- Rotary plug that sends a dispenser's liquid to the spout, back to the bottle, or nowhere, by quarter turns.
- Datum: its axis at port level, z upward.
- Housing: 1:8 conical bore, 9.5 mm across at z = 0, wider above, from z = -16.8 to 8. Ports of about 2.4 mm: inlet at z = 0 and return at z = -12 on one side, spout at z = 0 opposite.
- Below the housing: a keyed washer 0.8 mm thick, a wave spring 2.1 mm high and an M6 × 0.75 nut, whose underside is at z = -21.5. The spring pulls down with 30 N and loses 15 N per mm.
- Above: a 9.8 mm hole in the arm up to z = 14, then a lever with room for a stem up to z = 23.6. The lever must fit one way only.
- Torque 0.3 N m; pressure 2 bar.
- Acids and solvents; 121 °C steam.
- 20,000 a year.

A plug that turns ungreased in acids and solvents suits PTFE, which slides easily and resists them all. But PTFE creeps, so a cylinder would soon leak. This plug is a 1:8 cone that the spring keeps drawing in: 30 N over 42 mm² of projected area is 0.7 MPa, against 0.2 MPa of liquid.

The cone ends 1.2 mm above the housing's lower face. It can sink 1.1 mm, until the 0.1 mm of round screw above the key flat meets the washer, taking up 1.1 / 8 = 0.14 mm of diameter. The spring then still gives 13.5 N, or 0.32 MPa. But the cross hole sinks too, and by then less than half of it still meets the ports.

A 2.4 mm cross hole joins inlet and spout. A groove 2.5 mm wide, a quarter turn away, joins inlet and return. A quarter of the circumference is 7.5 mm, so about 5 mm of land seals between them. The groove's floor stays 1.1 mm clear of the hole.

PTFE cannot be melt-moulded, so the plug is turned, then milled and drilled. The 9 mm stem has flats 2.4 and 3.3 mm off centre, so the lever goes on only one way. A flat on the screw keys the washer.

The model, in build123d:

```python
"""Selector plug. The cross hole feeds the spout; a quarter turn brings the groove over the inlet and return ports."""

from build123d import *

STANDING = (Align.CENTER, Align.CENTER, Align.MIN)
PORT_GAP = 12
WAY_D = 2.4
PLUG_D, PLUG_TAPER, PLUG_SINK = 9.5, 1 / 8, 1.2  # at the port; on the diameter; room to follow wear
BARREL_LOW = -16.8
BARREL_TOP = 8
STEM_D = 9
STEM_FLATS = (-2.4, 3.3)
STEM_LOW = 13.2
STEM_TOP = 23
GROOVE_W = 2.5
GROOVE_FLOOR = 2.3
PLUG_SCREW = 6
WASHER_T = 0.8
WAVE_H = 2.1
PLUG_NUT_FLOOR = 1.8
PLUG_FOOT, CONE_TOP = BARREL_LOW + PLUG_SINK, BARREL_TOP + 0.5
PLUG_LOW = BARREL_LOW - WASHER_T - WAVE_H - PLUG_NUT_FLOOR


def spin(*points, on=Plane.XZ, mode=Mode.ADD):
    """Revolves an (r, z) profile about the plane's upright axis; a third figure rounds that corner."""
    with BuildSketch(on) as profile:
        Polygon(*[p[:2] for p in points], align=None)
        for r, z, radius in (p for p in points if len(p) == 3):
            fillet(profile.vertices().sort_by_distance((r, z, 0))[0], radius)
    return revolve(profile.sketch, Axis(on.origin, on.y_dir), mode=mode)


def plug_r(z):
    return (PLUG_D + PLUG_TAPER * z) / 2


def plug_flank():
    """From below: screw, sealing cone, stem."""
    screw, stem = PLUG_SCREW / 2, STEM_D / 2
    return [(screw - 0.5, PLUG_LOW), (screw, PLUG_LOW + 0.5), (screw, PLUG_FOOT), (plug_r(PLUG_FOOT), PLUG_FOOT), (plug_r(CONE_TOP), CONE_TOP),
            (stem, CONE_TOP), (stem, STEM_TOP - 0.5), (stem - 0.5, STEM_TOP)]


with BuildPart() as plug:
    spin((0, PLUG_LOW), *plug_flank(), (0, STEM_TOP))
    Cylinder(WAY_D / 2, 2 * PLUG_D, rotation=(0, 90, 0), mode=Mode.SUBTRACT)
    with BuildSketch(Plane.XZ.offset(-GROOVE_FLOOR)):
        with Locations((0, -PORT_GAP / 2)):
            SlotCenterToCenter(PORT_GAP, GROOVE_W, rotation=90)
        with Locations((0, PLUG_FOOT - 0.1)):  # flat that turns the washer
            Rectangle(PLUG_D, PLUG_D, align=(Align.CENTER, Align.MAX))
    extrude(amount=-PLUG_D, mode=Mode.SUBTRACT)
    with Locations((STEM_FLATS[0] - STEM_D / 2, 0, STEM_LOW), (STEM_FLATS[1] + STEM_D / 2, 0, STEM_LOW)):
        Box(STEM_D, STEM_D, STEM_TOP, align=STANDING, mode=Mode.SUBTRACT)

result = plug.part
```
